- Carries one end of a pivot shaft on which a wheel arm of a warehouse vehicle rocks 4° each way. Two seats face each other across each arm.
- Bearing: sealed 6004, 20 x 42 x 12 mm, its inner side flush with the seat's face toward the arm. The arm is 3 mm away.
- Base: a steel bar 60 mm wide and 20 thick, running along the shaft. Its top is 38 mm below the shaft's axis.
- Room, from the face toward the arm: 59 mm along the bar, and 90 mm above it.
- Load: up to 2.9 kN across the shaft, also horizontally, when a caster meets a 5 mm sill.
- One seat of each pair must return to its exact place after removal; the other must be free to follow the shaft.
- Dusty indoor floor. 1,200 a year, all alike if possible.

A sideways load of 2.9 kN acts 38 mm above the bar, so the seat needs a broad foot. I make it an L: an upright 16 mm thick and 68 high, on a foot 56 long, 60 wide and 12 thick.

Two M10 screws stand 17 mm either side of the middle. Tipping over the foot's edge pulls one with 2.9 x 38 / 47 = 2.3 kN, which is little for an M10. They sit 30 mm from the bearing face, clear of the upright for a socket head.

The bearing presses into a 41.98 mm bore, 12 deep. Behind it a 34 mm hole leaves a 4 mm shoulder. Pressure in the bore is 2900 / (42 x 12) = 6 MPa, so aluminium 6061-T6 is enough, and it mills quickly from flat bar.

Every seat gets two 6 mm dowel holes. Only one of each pair is dowelled; the other settles in its screw clearance, so one piece serves all places.

CAD program (CadQuery, mm):

```python
"""Pivot seat."""

import cadquery as cq

SIDES = (1, -1)  # either side of the seat's middle, along y
CLEAR = {3: 3.4, 4: 4.5, 5: 5.5, 6: 6.6, 8: 9, 10: 11, 12: 13.5}
PIVOT_Z = 88
PIVOT_BEARING = (20, 42, 12)
SEAT_TIGHT = 0.02
SEAT_W, SEAT_T, SEAT_FOOT, SEAT_FOOT_T, SEAT_RELIEF = 60, 16, 40, 12, 34
SEAT_SCREWS = [(SEAT_T + 14, s * 17) for s in SIDES]
SEAT_DOWELS = [(SEAT_T + 32, s * 22) for s in SIDES]
DOWEL_D = 6
BASE_Z = 24
BASE_T = 6
BAR_T = 20
FLOOR_Z = BASE_Z + BASE_T
BAR_TOP = FLOOR_Z + BAR_T


def make_pivot_seat():
    """Its face toward the arm is x = 0; it stands on z = 0."""
    high, (_, d, wide) = PIVOT_Z - BAR_TOP, PIVOT_BEARING
    upright = cq.Workplane("XY").box(
        SEAT_T, SEAT_W, high + SEAT_W / 2, centered=(False, True, False)
    )
    return (
        cq.Workplane("XY")
        .box(SEAT_T + SEAT_FOOT, SEAT_W, SEAT_FOOT_T, centered=(False, True, False))
        .union(upright)
        .faces("<X")
        .workplane(origin=(0, 0, high))
        .cboreHole(SEAT_RELIEF, d - SEAT_TIGHT, wide)
        .faces("<X")
        .edges("%CIRCLE")
        .chamfer(0.5 + SEAT_TIGHT / 2)
        .copyWorkplane(cq.Workplane("XY", origin=(0, 0, SEAT_FOOT_T)))
        .pushPoints(SEAT_SCREWS)
        .hole(CLEAR[10], SEAT_FOOT_T)
        .copyWorkplane(cq.Workplane("XY", origin=(0, 0, SEAT_FOOT_T)))
        .pushPoints(SEAT_DOWELS)
        .hole(DOWEL_D + 0.03, SEAT_FOOT_T)
    )


result = make_pivot_seat()
```
